- Job: plain bearing for the pivot on which an end axle of a 275 kg six-wheeled robot rolls. One goes into each end of a housing.
- Housing: 56.00 mm bore, 74 mm outside, 59 mm long.
- Shaft: 49.96 mm.
- Motion: slow swings of ±15°.
- Radial load: up to 10 kN on the outer bearing, when the whole loaded robot leans on one axle.
- End load: a friction lining, 50.5 mm inside and 74 mm outside, is pressed toward the housing's end with 7.7 kN. The bearing must give it a smooth face to rub on.
- Outdoors, in rain and grit.
- 160 a year.

The part has two jobs, to carry the shaft and to face the friction lining, so I make it one flanged bush. Phosphor bronze suits slow, heavily loaded swings, and it is turned from bar.

The sleeve is 22 mm long. At 10 kN that is 10,000 / (50 × 22) = 9 MPa. Two such sleeves fit in the 59 mm housing with 15 mm between them, which keeps their centres apart to resist the axle's leverage.

The flange is 74 mm across, like the lining and the housing, so the lining bears over nearly its full width: 7.7 kN on about 2,150 mm² is 3.6 MPa. It is 2.5 mm thick and lies on the housing's end.

The seat is turned to 56.09 mm for a press fit. Pressing closes the bore, so it is turned to 50.08 mm and ends as a running fit on the shaft. A 1 mm lead starts the sleeve in its housing.

The part in CadQuery (millimetres):

```python
"""Axle bush."""

import cadquery as cq

BUSH_PRESS = {16: 0.04, 32: 0.07, 46: 0.08, 56: 0.09}  # interference, by the seat's diameter
BUSH_BORE = {12: 12.03, 25: 25.06, 40: 40.07, 50: 50.08}  # as turned; pressing closes each to the running fit on its shaft
PIVOT_D = 74
AXLE_COLLAR = 2.5


def turned(profile):
    """Revolves (radius, z) corners about z."""
    return cq.Workplane("XZ").polyline(profile).close().revolve(360, (0, 0, 0), (0, 1, 0))


inside = 50
outside = 56
length = 22
flange = PIVOT_D
collar = AXLE_COLLAR

r, seat = BUSH_BORE[inside] / 2, (outside + BUSH_PRESS[outside]) / 2
part = turned([(r + 0.4, -length), (seat - 0.5, -length), (seat, 1 - length), (seat, 0), (flange / 2, 0), (flange / 2, collar - 0.5), (flange / 2 - 0.5, collar),
               (r + 0.4, collar), (r, collar - 0.4), (r, 0.4 - length)])

result = part
```
